The supply cables and hoses of a welding robot enter through the rear of its base. Please design the wall that carries the connections.

Seen from behind, u is to the right of the middle and v is above the floor. The box's end spans u = ±146 and v = 3 to 140, with M5 threads at u = −138, 0 and 138, v = 11 and 132. Fit these:

- two rectangular connectors: flange 43 x 113, cut-out 35 x 86, M4 screws on 32 x 103
- one M20 x 1.5 socket and two M20 x 1.5 air fittings, 24 across flats
- one M12 x 1 grease fitting
- one 350 A terminal: flange 34 x 56, 22 mm body, two M4 screws 44 apart
- a battery door, 80 x 106, with M4 screws on 68 x 84; what it carries is 54 x 91 and must pass.

People pull plugs here, amid dust and spatter. 400 a year.

Nothing here needs a fold, so it is a flat plate, 292 x 137 mm. Most fittings screw straight into it, and that sets the thickness: 4.76 mm gives the M20 x 1.5 fittings three turns and the M4 screws more than their diameter. S235 is cut by laser, drilled and tapped in a jig, tumbled and painted.

The width has to be shared out. The two tall connectors stand at u = −110 and −56, 11 mm apart. The M20 fittings form a column at u = −10, with at least 30 mm between centres, so that neighbouring hexagons clear each other. The door is centred at u = 52, and the terminal at 116 with the grease fitting above it.

The battery opening is 60 x 96 mm, a little larger than what passes through it. That leaves 2 mm of steel between the opening and the door's threads, enough for a light door. Six 5.5 mm holes fix the plate to the box.

The part in build123d (millimetres):

```python
"""Connector panel."""

import functools
import math
from typing import NamedTuple
from build123d import *

class Seat(NamedTuple):
    """A milled face or bore, cut from one side down to a level. Points are the two coordinates across that side."""
    name: str
    side: str
    at: tuple
    size: object  # a diameter, or the circles of an outline
    level: float
    top: float
    kind: str = "plain"  # "fit": bored, with a lead-in; "through": no floor; "fit through"; "free": open to a face mill


class Holes(NamedTuple):
    """A pattern of holes from one side. A tapped one is drawn at the thread's diameter, as deep as the thread."""
    name: str
    side: str
    points: list
    d: float
    mouth: float
    depth: float
    kind: str = "through"  # "tap", "tap through", "ream", "ream through", "blind", or "spot" for a flat-bottomed seat
    pitch: float = 0
    frame: Location = Location()  # of a slanted face


def rounded(*corners):
    """The circles (u, v, radius) in the corners (u, v, radius) of a polygon, counter-clockwise; hollow corners get a negative radius."""
    if sum(a[0] * b[1] - b[0] * a[1] for a, b in zip(corners, corners[1:] + corners[:1])) < 0:
        corners = corners[::-1]
    circles = []
    for before, here, after in zip(corners[-1:] + corners[:-1], corners, corners[1:] + corners[:1]):
        point = Vector(*here[:2])
        a, b = (Vector(*before[:2]) - point).normalized(), (Vector(*after[:2]) - point).normalized()
        centre = point + (a + b).normalized() * (here[2] / math.sin(math.acos(a.dot(b)) / 2))
        circles.append((centre.X, centre.Y, math.copysign(here[2], b.cross(a).Z)))
    return circles


def oblong(u0, u1, v0, v1, r):
    return rounded((u0, v0, r), (u1, v0, r), (u1, v1, r), (u0, v1, r))


def grid(centre, pitches):
    return [(centre[0] + i * pitches[0] / 2, centre[1] + j * pitches[1] / 2) for i in (-1, 1) for j in (-1, 1)]


def allowance(angle, radius, thickness):
    """Length of a bend in the flat."""
    return math.radians(abs(angle)) * (radius + k_factor(radius, thickness) * thickness)


def k_factor(radius, thickness):
    return 0.38 if radius <= thickness else 0.43 if radius <= 3 * thickness else 0.5


def across(axis, level):
    """The sketch plane across an axis, with the two other coordinates in their order."""
    return {"X": Plane.YZ.offset(level), "Y": Plane.XZ.offset(-level), "Z": Plane.XY.offset(level)}[axis]


def way_of(side):
    return Vector([(side[1] == axis) * (1 if side[0] == "+" else -1) for axis in "XYZ"])


def spot(side, point, level):
    """The place at a point of a face, with its z pointing out of that side."""
    plane = across(side[1], level)
    return Location(Plane(plane.from_local_coords(point), x_dir=plane.x_dir, z_dir=way_of(side)))


def mouths(holes):
    return [holes.frame * spot(holes.side, point, holes.mouth) for point in holes.points]


LEAD_IN = 0.5
PITCH = {3: 0.5, 4: 0.7, 5: 0.8, 6: 1, 8: 1.25, 10: 1.5, 12: 1.75, 16: 2}
CLEAR = {3: 3.4, 4: 4.5, 5: 5.5, 6: 6.6, 8: 9, 10: 11, 16: 18}
PLATE = 4.76
BOX_HALF = 146
BOX_Z = (3, 140)
PANEL_POINTS = [(y, z) for y in (-138, 0, 138) for z in (11, 132)]
MULTIPOLE_AT, MULTIPOLE_WINDOW, MULTIPOLE_SCREWS = [(-110, 72), (-56, 72)], (35, 86), (32, 103)  # cut-out and holes of a bulkhead housing of size 16 B, EN 175301-801
USER_SOCKET_AT, AIR_AT, WELD_TERMINAL_AT, TERMINAL_SCREWS = (-10, 104), [(-10, 66), (-10, 36)], (116, 55), 44
GREASE_PORT_AT = (116, 106)  # for the gearbox that turns the robot on its base
BATTERY_DOOR_AT, BATTERY_WINDOW, DOOR_SCREWS = (52, 72), (60, 96), (68, 84)


def tangents(circles, inset=0):
    """For each circle of an outline: its centre, its radius, and the outward directions in which the outline meets and leaves it."""
    ways = []
    for a, b in zip(circles, [*circles[1:], circles[0]]):
        ways.append(math.atan2(b[1] - a[1], b[0] - a[0]) - math.acos((a[2] - b[2]) / math.dist(a[:2], b[:2])))
    return [(Vector(u, v), r - inset, ways[k - 1], ways[k]) for k, (u, v, r) in enumerate(circles)]


def outline(circles, inset=0):
    """The face inside a band that is laid counter-clockwise round the circles (u, v, radius); a negative radius is a hollow corner."""
    spots = []
    for centre, r, enter, leave in tangents(circles, inset):
        sweep = (leave - enter) % math.tau if r > 0 else -((enter - leave) % math.tau)
        spots.append([centre + Vector(math.cos(a), math.sin(a)) * r for a in (enter, enter + sweep / 2, leave)])
    edges = []
    for (a, b, c), following in zip(spots, [*spots[1:], spots[0]]):
        if (c - a).length > 1e-4:
            edges.append(Edge.make_three_point_arc(a, b, c))
        edges.append(Edge.make_line(c, following[0]))
    return Face(Wire(edges))


def slab(axis, shape, a, b, edge=0, inset=0):
    """An outline, or one circle (u, v, radius), extruded along an axis from a to b, with both rims rounded."""
    face = outline(shape, inset) if isinstance(shape, list) else Face(Wire.make_circle(shape[2] - inset, Plane((shape[0], shape[1], 0))))
    with BuildPart() as part:
        extrude(across(axis, min(a, b)) * face, abs(b - a), dir=way_of("+" + axis))
        if edge:
            ends = part.faces().sort_by(getattr(Axis, axis))
            fillet(ends[0].edges() + ends[-1].edges(), edge)
    return part.part


def corners(profile):
    """The points (r, z) of a turned profile; a third number breaks that corner by a chamfer."""
    points = []
    for before, here, after in zip([profile[-1], *profile[:-1]], profile, [*profile[1:], profile[0]]):
        if len(here) == 2:
            points.append(here)
            continue
        for other in (before, after):
            share = here[2] / math.dist(here[:2], other[:2])
            points.append((here[0] + (other[0] - here[0]) * share, here[1] + (other[1] - here[1]) * share))
    return points


def section(profile):
    """The half section of a round piece about z."""
    return Face(Wire.make_polygon([(r, 0, z) for r, z in corners(profile)]))


def pitch_of(holes):
    return holes.pitch or PITCH[holes.d]


def tap_drill(holes):
    return round(holes.d - pitch_of(holes) + 0.01, 1)


@functools.cache
def bit(*profile):
    return Solid.revolve(section(list(profile)), 360, Axis.Z)


def cutters(cuts):
    """The room that each seat and hole takes."""
    solids = []
    for cut in cuts:
        if isinstance(cut, Seat):
            depth, over = abs(cut.top - cut.level), 1
            if isinstance(cut.size, list):
                solids.append(slab(cut.side[1], cut.size, cut.level, cut.top + math.copysign(over, cut.top - cut.level)))
                continue
            r = cut.size / 2
            mouth = [(r, depth - LEAD_IN), (r + LEAD_IN, depth), (0, depth)] if "fit" in cut.kind else [(r, depth), (0, depth)]
            solids.append(bit((0, 0), (r, 0), *mouth).moved(spot(cut.side, cut.at, cut.level)))
            continue
        r, depth = cut.d / 2, cut.depth
        if cut.kind in ("tap", "ream"):
            core, run_out = (tap_drill(cut) / 2, 2 * pitch_of(cut)) if cut.kind == "tap" else (round(r - 0.1, 1), 1)
            shape = bit((0, 0), (r, 0), (r, -depth), (core, -depth), (core, -depth - run_out), (0, -depth - run_out - core * math.tan(math.radians(20))))
        else:
            past, point = 0 if cut.kind == "spot" else 1, 0.6 * r * (cut.kind == "blind")
            shape = bit((0, 0), (r, 0), (r, -depth - past), (0, -depth - past - point))
        solids += [shape.moved(place) for place in mouths(cut)]
    return solids


def blank_sketch(circles, holes=(), windows=()):
    """A flat blank: its outline or one circle, round holes (points, diameter) and windows."""
    with BuildSketch() as sketch:
        if isinstance(circles, list):
            add(outline(circles))
        else:
            Circle(circles[2])
        for points, d in holes:
            with Locations(*points):
                Circle(d / 2, mode=Mode.SUBTRACT)
        for window in windows:
            add(outline(window), mode=Mode.SUBTRACT)
    return sketch.face()


def folded(flat, thickness, bends):
    """A blank folded along its bends, the outermost first."""
    part = Solid.extrude(flat, (0, 0, thickness))
    for bend in bends:
        along = (Vector(bend.end) - Vector(bend.start)).normalized()
        out, half = Vector(-along.Y, along.X), allowance(bend.angle, bend.radius, thickness) / 2
        near, far = (Plane(Vector(bend.start) + out * shift, z_dir=out) for shift in (-half, half))
        stays, flaps = ([s for s in part.split(plane, Keep.ALL) if ((s.center() - plane.origin).dot(out) > 0) == beyond] for plane, beyond in ((near, False), (far, True)))
        axis = Axis(near.origin + (0, 0, thickness + bend.radius if bend.angle > 0 else -bend.radius), along * math.copysign(1, bend.angle))
        cut_faces = [f for s in stays for f in s.faces().filter_by(near) if abs((f.center() - near.origin).dot(out)) < 1e-5]
        arcs = [Solid.revolve(face, abs(bend.angle), axis) for face in cut_faces]
        part = stays[0].fuse(*stays[1:], *arcs, *(flap.moved(Pos(out * -2 * half)).rotate(axis, abs(bend.angle)) for flap in flaps)).solid()
    return part


def window(centre, size, r):
    return oblong(centre[0] - size[0] / 2, centre[0] + size[0] / 2, centre[1] - size[1] / 2, centre[1] + size[1] / 2, r)


class Blank(NamedTuple):
    """A sheet piece: what the laser cuts, what the brake folds, and what is drilled or milled afterwards."""
    thickness: float
    circles: list
    holes: list = []
    windows: list = []
    bends: list = []
    cuts: list = []


def tapped(name, points, d, thickness, pitch=0):
    return Holes(name, "+Z", points, d, thickness, thickness, "tap through", pitch)


MULTIPOLE_POINTS = [point for at in MULTIPOLE_AT for point in grid(at, MULTIPOLE_SCREWS)]
TERMINAL_POINTS = [(WELD_TERMINAL_AT[0], WELD_TERMINAL_AT[1] + way * TERMINAL_SCREWS / 2) for way in (-1, 1)]
PANEL_BLANK = Blank(PLATE, oblong(-BOX_HALF, BOX_HALF, *BOX_Z, 4), [(PANEL_POINTS, CLEAR[5]), ([WELD_TERMINAL_AT], 24)],
                    [window(at, MULTIPOLE_WINDOW, 3) for at in MULTIPOLE_AT] + [window(BATTERY_DOOR_AT, BATTERY_WINDOW, 3)], cuts=[
    tapped("connector screws", MULTIPOLE_POINTS + grid(BATTERY_DOOR_AT, DOOR_SCREWS) + TERMINAL_POINTS, 4, PLATE),
    tapped("user socket and air inlets", [USER_SOCKET_AT, *AIR_AT], 20, PLATE, 1.5), tapped("grease port", [GREASE_PORT_AT], 12, PLATE, 1)])
blank = PANEL_BLANK

with BuildPart() as part:
    add(folded(blank_sketch(blank.circles, blank.holes, blank.windows), blank.thickness, blank.bends))
    if blank.cuts:
        add(cutters(blank.cuts), mode=Mode.SUBTRACT)

result = part.part
```
